A walking exoskeleton's roll drives each pull on a stud through a spherical bearing. This part joins the bearing to the drive.

Datum: bearing centre, bore along y, drive toward −z.
- Bearing: 30 mm outside, outer ring 10 mm wide, inner ring 16 mm wide. It must not leave its seat either way.
- A spiral retaining ring for a 30 mm bore is available; its groove is 31 mm by 0.75 mm.
- Drive: M10 thread, mouth at z = −25, 15 mm deep. A jam nut 5 mm thick sits on the mouth.
- Force along z: 4.7 kN steady, 7 kN peak, push and pull.
- The part tilts up to 15° on the bearing. Beside the inner ring is a collar, 18 mm across at y = −8 and 24 mm at y = −11.
- Dry indoor use, 80 a year.

The force reverses at every step, and all of it passes through an M10 shank, so I choose 42CrMo4. The smallest section is the 8 mm thread run-out groove under the eye: 7,000 N over 50 mm² is 139 MPa.

The eye is milled from flat bar, and the shank is turned on the same piece, which avoids a weld at the most loaded place. The ring is 38 mm across, leaving 4 mm round the bearing. It broadens to a flat foot where it meets the shank.

I keep it 14 mm wide: 10 for the bearing, 2 for a solid shoulder and 2 for the ring groove and its lip. The open mouth faces the collar, and at full tilt the eye and its retaining ring clear it by about 1 mm. The seat is bored to 29.97 mm for a light press, and the shoulder opens at 27.5 mm to clear the ball. The shank ends at z = −40, so 15 mm of thread engages below the jam nut.

CAD program (FreeCAD, mm):

```python
"""Roll eye. Holds the bearing of a roll stud between a shoulder and a retaining ring. The eye lies at the origin with its bore along y; the shank points to -z."""

import math
import FreeCAD as App
import Part
from FreeCAD import Vector

LEAD_IN = 0.5
TIGHT = 0.03  # the bearing's interference in its seat
EYE_BORE = 10
EYE_SHANK = 40
ROLL_EYE_D = 38
SWIVEL_D = 30
SWIVEL_W = 10
ROLL_EYE_W = 14
SWIVEL_SHOULDER = 27.5
RETAINER_D = 31
RETAINER_GROOVE = 0.75
Y = Vector(0, 1, 0)


def hole(d, at, way, depth):
    """A hole from at along way."""
    return Part.makeCylinder(d / 2, depth, at, way)


def sink(d, at, way, size=LEAD_IN):
    """A 90 degree countersink at a hole's mouth."""
    return Part.makeCone(d / 2 + size, d / 2, size, at, way)


SWIVEL_SEAT, UNDERCUT = SWIVEL_D - TIGHT, 2
ROLL_EYE_PROFILE = [(EYE_BORE - 2, -EYE_SHANK), (EYE_BORE, 1 - EYE_SHANK), (EYE_BORE, -ROLL_EYE_D / 2)]

r, mouth = ROLL_EYE_D / 2, Vector(0, -ROLL_EYE_W / 2, 0)

# The eye: a round with tangents down to a flat foot
angle = 2 * math.atan2(7, r)
x, z = r * math.sin(angle), -r * math.cos(angle)
left, right = Vector(-x, mouth.y, z), Vector(x, mouth.y, z)
arc = Part.Arc(right, Vector(0, mouth.y, r), left).toShape()
lines = Part.makePolygon([left, Vector(-7, mouth.y, -r), Vector(7, mouth.y, -r), right])
eye = Part.Face(Part.Wire([arc] + lines.Edges)).extrude(Y * ROLL_EYE_W)

# The shank, with a round groove below the shoulder
end, chamfer, shoulder = [Vector(d / 2, 0, z) for d, z in ROLL_EYE_PROFILE]
groove = shoulder - Vector(0, 0, UNDERCUT)
relief = Part.Arc(groove, shoulder - Vector(UNDERCUT / 2, 0, UNDERCUT / 2), shoulder).toShape()
lines = Part.makePolygon([
    shoulder,
    Vector((EYE_BORE + LEAD_IN) / 2, 0, -r),
    Vector(0, 0, 1 - r),
    Vector(0, 0, -EYE_SHANK),
    end,
    chamfer,
    groove,
])
shank = Part.Face(Part.Wire([relief] + lines.Edges)).revolve(Vector(0, 0, 0), Vector(0, 0, 1), 360)

part = eye.fuse(shank).removeSplitter()
part = part.cut(hole(SWIVEL_SHOULDER, mouth, Y, ROLL_EYE_W))
part = part.cut(hole(SWIVEL_SEAT, mouth, Y, (ROLL_EYE_W + SWIVEL_W) / 2))
part = part.cut(hole(RETAINER_D, Vector(0, -SWIVEL_W / 2, 0), -Y, RETAINER_GROOVE))
part = part.cut(sink(SWIVEL_SEAT, mouth, Y, 0.3))

result = part.removeSplitter()
Part.show(result)
```
